Across the top of a pallet truck's frame, a beam ties two upright channels together and supports the front of the roof. Taking x rearwards from the steering axis and z from the floor, the channels' front faces are at x 145, their tops at z 724, and they span 208 to 238 mm either side of the centre. The roof lies on the beam at z 724, and a shelf for the steering handle butts against its front. A shove on the mast above presses the beam up or down with 3.1 kN, shared between points 75 mm either side of the centre. Cables drop through a slot in the roof at x 110 to 129, and the lifting carriage rises to z 685 below. The truck is used in dry halls, and 150 beams are needed a year.

A plain bar does this job, so I saw it from S355 flat and weld it in. It is 476 mm long, flush with the outsides of both channels, which gives each end 30 mm of overlap for its weld.

The cable slot sets the thickness. From the channels' face at x 145, a 15 mm bar ends at x 130, 1 mm clear of it. Strength therefore has to come from depth, and 25 mm reaches down to z 699, 14 mm above the raised carriage.

Each half of the load acts 148 mm from the middle of a channel: 1.55 kN x 148 mm = 229 N m. On a 15 x 25 section that is about 147 MPa, even if the roof gives no help. There are no holes to weaken it.

CAD program (CadQuery, mm):

```python
"""Front beam. The origin is the middle of its top rear edge, at x 145 and z 724 on the truck."""

import cadquery as cq

CHEEK_Y = 233
CHEEK_T = 10
BEAM_W = 15
BEAM_H = 25

CHEEK_OUT = CHEEK_Y + CHEEK_T / 2

result = cq.Workplane("XY", origin=(-BEAM_W, 0, -BEAM_H)).box(
    BEAM_W, 2 * CHEEK_OUT, BEAM_H, centered=(False, True, False)
)
```
